Fingers turn this knob with up to 2.5 N·m to set a gas pressure, and it must hide the parts inside and come off for panel mounting. Heights are from the lower face of its knurled brass hub, 13 mm across and 7 mm long: the screw's end reaches 17.5 mm, a 16 mm hexagon nut lies just below zero, and a fixed neck of 31 mm widens from −21.5 mm to a 40.5 mm barrel at −24 mm, while the knob rises 1.5 mm and sinks 5 mm. A cap, 37.6 mm across and 2 mm thick, snaps in on two arms, 10 mm wide with outer faces 14 mm off the axis, whose 0.5 mm barbs catch 17.7 mm below its underside; 1,000 a year, used at −26 to 74 °C.

ABS takes the temperature and a snap fit. At 1,000 a year a small mould pays better than machining the fluted shape. The brass hub is moulded in, with 3 mm of plastic round it.

The grip is 46 mm across, so 2.5 N·m is 109 N at the rim, and six flutes 2.7 mm deep keep fingers from slipping. It is drafted both ways from a parting line 14 mm above the skirt's rim.

A 2.5 mm web joins hub and grip. Two stepped windows in it catch the cap's barbs, so no slide is needed in the mould. The cap's ledge lies 1.8 mm above the screw's end.

The skirt hides the hexagon nut. At the lowest setting its inner edge clears the widening neck by about 0.4 mm. Behind the flutes, the rim round the cap thins to about 1 mm; it carries little load there.

The part in build123d (millimetres):

```python
"""Regulator knob. z = 0 is the skirt's rim; the hub's lower face, zero for the heights in the text, is at z = 17.2."""

from collections import namedtuple
from math import radians, tan
from build123d import *

Thread = namedtuple("Thread", "d pitch lo hi relief", defaults=[None])
Stem = namedtuple("Stem", "thread collar square hub hub_d end")
UP = (Align.CENTER, Align.CENTER, Align.MIN)
DRAFT = tan(radians(1))
BONNET_Z = 48
CEILING = 50
BUSH_FLANGE = 3
BACK_TURNS = 1.5  # turns the knob can be backed out from the height drawn; each raises it by 1 mm
STOP_SET = 1
HUB_NOSE = 0.5
STEM = Stem(Thread(10, 1, 5.5, 23.5, 8.6), 4, 7, 7, 13, Thread(6, 1, 31.5, 42, 4.6))
KNOB_Z, KNOB_D, KNOB_H, SKIRT_D, KNOB_PARTING, FLUTES = 96.8, 46, 38.5, 38, 14, 6
KNOB_CAP_D, KNOB_CAP_T, KNOB_MOUTH = 37.6, 2, 36.6
ARM_X = 14
ARM_W = 10
ARM_TIP = 1.6
BARB = 0.5
CATCH_Z = 1.2
STEM_Z = BONNET_Z + CEILING - BUSH_FLANGE - STEM.collar - BACK_TURNS * STEM.thread.pitch
HUB_Z = STEM_Z + STEM.thread.hi + STOP_SET
KNOB_WEB = HUB_Z + HUB_NOSE - KNOB_Z


def half_section(*corners):
    """Sketch to revolve, through (diameter, z). A third number rounds that corner, or chamfers it if negative."""
    with BuildSketch(Plane.XZ) as sketch:
        Polygon(*[(d / 2, z) for d, z, *_ in corners], align=None)
        for d, z, size in (c for c in corners if len(c) == 3):
            corner = sketch.vertices().sort_by_distance((d / 2, z))[0]
            (fillet if size > 0 else chamfer)(corner, abs(size))
    return sketch.sketch.face()


def fluted(d, depth, radius, parting, height):
    """The outline of a fluted grip, drafted both ways from the parting."""
    with BuildSketch() as outline:
        Circle(d / 2 + 0.1)
        with PolarLocations(d / 2 - depth + radius, FLUTES, 180 / FLUTES):
            Circle(radius, mode=Mode.SUBTRACT)
        fillet(outline.vertices(), 3)
    levels = [Pos(0, 0, z) * scale(outline.face(), 1 - DRAFT * max(2 * (z - parting), 4 * (parting - z)) / d) for z in sorted({0, parting, height})]
    with BuildPart() as grip:
        loft(levels, ruled=True)
    return grip.part


web, ledge, boss = KNOB_WEB, KNOB_H - KNOB_CAP_T, KNOB_WEB - HUB_NOSE + STEM.hub
top = KNOB_D - 2 * DRAFT * (KNOB_H - KNOB_PARTING)
with BuildPart() as knob:
    revolve(half_section(
        (STEM.hub_d, web), (34.8, web, 0.5), (35.4, 0), (SKIRT_D - 0.2, 0, 0.5), (SKIRT_D, 9), (KNOB_D - 0.1, 11.5, 3),
        (KNOB_D, KNOB_PARTING), (top, KNOB_H, 3.5), (KNOB_CAP_D + 0.3, KNOB_H), (KNOB_CAP_D + 0.1, ledge),
        (KNOB_MOUTH, ledge), (KNOB_MOUTH - 0.6, web + 2.5, 0.8), (19.2, web + 2.5, 0.8), (19, boss), (STEM.hub_d, boss)))
    add(fluted(KNOB_D, 2.7, 9, KNOB_PARTING, KNOB_H), mode=Mode.INTERSECT)
    with Locations((0, 0, web)), PolarLocations(ARM_X - ARM_TIP, 2):  # stepped windows for the cap's barbs
        Box(2 * ARM_TIP, ARM_W + 0.3, 3, align=UP, mode=Mode.SUBTRACT)
        Box(2 * ARM_TIP + 3 * BARB, ARM_W + 0.3, CATCH_Z, align=UP, mode=Mode.SUBTRACT)

result = knob.part
```
